At the end of a parallel arm, a two-part housing joins both links to the upright axle of a heater head. This is the half on the far side of the flat middle plane; the other half mirrors it.

Datum is the lower link's pivot on that plane. The upper pivot is 90 mm above, and 10 mm shoulder screws cross at both. The links need 25 mm on each side of the plane. They enter from behind, from 40 degrees above level to 56 degrees below. The 20 mm axle stands 70 mm ahead. It enters from below at 112 mm, ends at 163 mm and is crossed by an 8 mm bolt at 137 mm. Under the housing's nose, the head's knuckle, 52 mm wide, turns on the axle. The housing's front must stop it at 99 degrees to either side of straight ahead. The head, 14 kg, hangs 293 mm from the axle, and the links pull and push with about 1 kN. 2,000 a year, in a dusty workshop.

The housing must hold an axle, guide two links and stay light at the arm's end. A shell die cast in aluminium A380 does this in one piece. Its walls are 3.5 to 4 mm, with draft in and out, and the parting face is flat. It is open behind and below, where the links swing. The front wall stands 30 mm behind the axle, so the knuckle clears it by 4 mm when square to the side and meets its outer edge at 99 degrees.

The head bends the axle with 14 x 9.81 x 0.293 = 40 Nm. The lower wall of the nose and a 5 mm rib near the axle's top take this as a couple. They are 43 mm apart, so each carries about 0.9 kN. Both have half-round seats of 20 mm. Between them, a boss ends in a saddle against the axle, and the cross bolt clamps the halves there.

The pivot holes are drilled 10.2 mm after casting, and the bolt's hole 8.5 mm. Outer edges are rounded by 3 mm.

CAD program (OpenSCAD, mm):

```openscad
// Far connector. The origin is the lower pivot on the middle plane; in the result -y is up, -x is ahead and +z points outward.

$fn = 96;

CHANNEL_W = 50;
LINK_GAP = 90;
HALF_W = 29;
CAST_WALL = 4;
CHEEK = 30;
CHEEK_FRONT = 40;
NOSE = 98;
NOSE_Z = 112;
CONNECTOR_TOP = 170;
AXLE_X = -70;
AXLE_D = 20;
AXLE_TOP = 88;
AXLE_BOLT_Z = 62;
COLLAR_T = 7;
WASHER_T = 2;
KNUCKLE_H = 56;
DRAFT = 1.5;

KNUCKLE_Z = NOSE_Z - COLLAR_T - WASHER_T - KNUCKLE_H / 2;

EDGE_R = 3;
ARC_STEPS = $fn / 4;
EDGE_STEPS = 12;
EPS = 0.01;

// Corners are [x, y, radius], counterclockwise.
connector_outline = [
    [CHEEK, -CHEEK - 2, 28],
    [CHEEK, CONNECTOR_TOP, 45],
    [-NOSE, CONNECTOR_TOP, 20],
    [-NOSE, NOSE_Z, 6],
    [-CHEEK_FRONT, NOSE_Z, 4],
    [-CHEEK_FRONT, -CHEEK - 2, 30]
];

// Each bolt is [x, y, diameter].
CONNECTOR_BOLTS = [
    [0, 0, 10.2],
    [0, LINK_GAP, 10.2],
    [AXLE_X, KNUCKLE_Z + AXLE_BOLT_Z, 8.5]
];

function direction(a, b) = let (v = [b.x - a.x, b.y - a.y]) v / norm(v);

// Points of a right-angled outline, moved inward by d.
function inset(corners, d) = let (n = len(corners)) [
    for (i = [0 : n - 1])
        let (
            c = corners[i],
            p = [c.x, c.y],
            r = c.z,
            prev = direction(c, corners[(i + n - 1) % n]),
            next = direction(c, corners[(i + 1) % n]),
            turn = cross(next, prev)  // 1 at outer corners, -1 at inner ones
        )
        each r == 0
            ? [p + turn * d * (prev + next)]
            : [for (k = [0 : ARC_STEPS])
                let (a = 90 * k / ARC_STEPS)
                p + r * (prev + next) - (r - turn * d) * (next * cos(a) + prev * sin(a))]
];

// A solid through insets of one outline; levels are [z, inset], from the bottom up.
module drafted(corners, levels) {
    rings = [for (l = levels) [for (p = inset(corners, l[1])) [p.x, p.y, l[0]]]];
    n = len(rings[0]);
    last = (len(rings) - 1) * n;
    polyhedron(
        points = [for (ring = rings) each ring],
        faces = [
            [for (i = [0 : n - 1]) i],
            [for (i = [n - 1 : -1 : 0]) last + i],
            for (k = [0 : n : last - n], i = [0 : n - 1])
                let (j = (i + 1) % n)
                each [[k + i, k + n + i, k + n + j], [k + i, k + n + j, k + j]]
        ],
        convexity = 6
    );
}

module body() {
    edge_z = HALF_W - EDGE_R;
    edge_inset = edge_z * tan(DRAFT) + EDGE_R / cos(DRAFT);
    drafted(connector_outline, [
        [0, 0],
        for (i = [0 : EDGE_STEPS])
            let (a = DRAFT + (90 - DRAFT) * i / EDGE_STEPS)
            [edge_z + EDGE_R * sin(a), edge_inset - EDGE_R * cos(a)]
    ]);
}

// A shell, open behind and below for the links.
module connector_casting() {
    inner = CHANNEL_W / 2;
    wall = CAST_WALL - 0.5;
    post_z = AXLE_D / 2 - 3;

    difference() {
        union() {
            difference() {
                body();

                // cavity
                drafted(connector_outline, [[-EPS, wall], [inner, wall + inner * tan(2.5)]]);

                // opening
                drafted(
                    [
                        [-2 * CHEEK, -2 * CHEEK, 0],
                        [2 * CHEEK, -2 * CHEEK, 0],
                        [2 * CHEEK, 140, 0],
                        [0, 140, 0],
                        [0, 5, 0],
                        [-2 * CHEEK, 5, 0]
                    ],
                    [[-EPS, 0], [inner, inner * tan(2.5)]]
                );
            }

            // rib
            translate([AXLE_X, KNUCKLE_Z + AXLE_TOP - 6, 0])
                drafted(
                    [[-34 / 2, -5 / 2, 0], [34 / 2, -5 / 2, 0], [34 / 2, 5 / 2, 0], [-34 / 2, 5 / 2, 0]],
                    [[0, inner * tan(2)], [inner + EPS, 0]]
                );

            // post
            translate([AXLE_X, KNUCKLE_Z + AXLE_BOLT_Z, post_z])
                cylinder(
                    h = inner - post_z + EPS,
                    r1 = 18 / 2 - (inner - post_z) * tan(2),
                    r2 = 18 / 2
                );
        }

        // axle
        translate([AXLE_X, NOSE_Z - 1, 0])
            rotate([-90, 0, 0])
                cylinder(h = KNUCKLE_Z + AXLE_TOP - NOSE_Z + 1, d = AXLE_D);
    }
}

module near_connector() {
    difference() {
        connector_casting();
        for (bolt = CONNECTOR_BOLTS)
            translate([bolt.x, bolt.y, AXLE_D / 4])
                cylinder(h = HALF_W - AXLE_D / 4 + EPS, d = bolt.z);
    }
}

module far_connector() {
    mirror([0, 1, 0]) near_connector();
}

far_connector();
```
